A welded floor frame under a robot track has an upper and a lower ring of 120 × 120 × 5 mm square tube in S235, with 10 mm corners, and needs a leg between them at the middle of each long side. The rings' facing surfaces are 445 mm apart, and the leg is welded all round to both, which closes its ends. It carries up to 15 kN downward when the robot stops hard above it, with 0.7 kN sideways at its top; the frame stands in a machine shop, is painted after welding, and takes 400 such legs a year.

The leg has to fill 445 mm and pass 15 kN from one tube wall to another. I cut it from the same 120 × 120 × 5 mm S235 tube as the rings: two of its walls then stand in line with their side walls, and no extra stock is bought.

The section is about 2,240 mm², so 15 kN gives 7 MPa. Even as a free cantilever, 700 N × 445 mm over a section modulus of about 81,000 mm³ adds 4 MPa. Strength does not set the size; the match with the rings does.

Two square saw cuts make the part. Welding seals both ends, so one 6 mm hole at mid-height, drilled through a single wall, lets the hot air out.

The part in CadQuery (millimetres):

```python
"""Middle leg, drawn lying down: x points up in the frame, and the origin is on the tube's axis at mid-height."""

import cadquery as cq

RISER_TOP = 710
TUBE, TUBE_WALL, TUBE_R = 120, 5, 10
SOLE_T = 5
FOOT_T = 20
RISER_BOTTOM = SOLE_T + FOOT_T
LEG_L = RISER_TOP - RISER_BOTTOM - 2 * TUBE
VENT = 6

bore = (
    cq.Workplane("XY")
    .box(LEG_L, TUBE - 2 * TUBE_WALL, TUBE - 2 * TUBE_WALL)
    .edges("|X")
    .fillet(TUBE_R - TUBE_WALL)
)

result = (
    cq.Workplane("XY")
    .box(LEG_L, TUBE, TUBE)
    .edges("|X")
    .fillet(TUBE_R)
    .cut(bore)
    .faces(">Y")
    .workplane(origin=(0, 0, 0))
    .hole(VENT, TUBE_WALL)
)
```
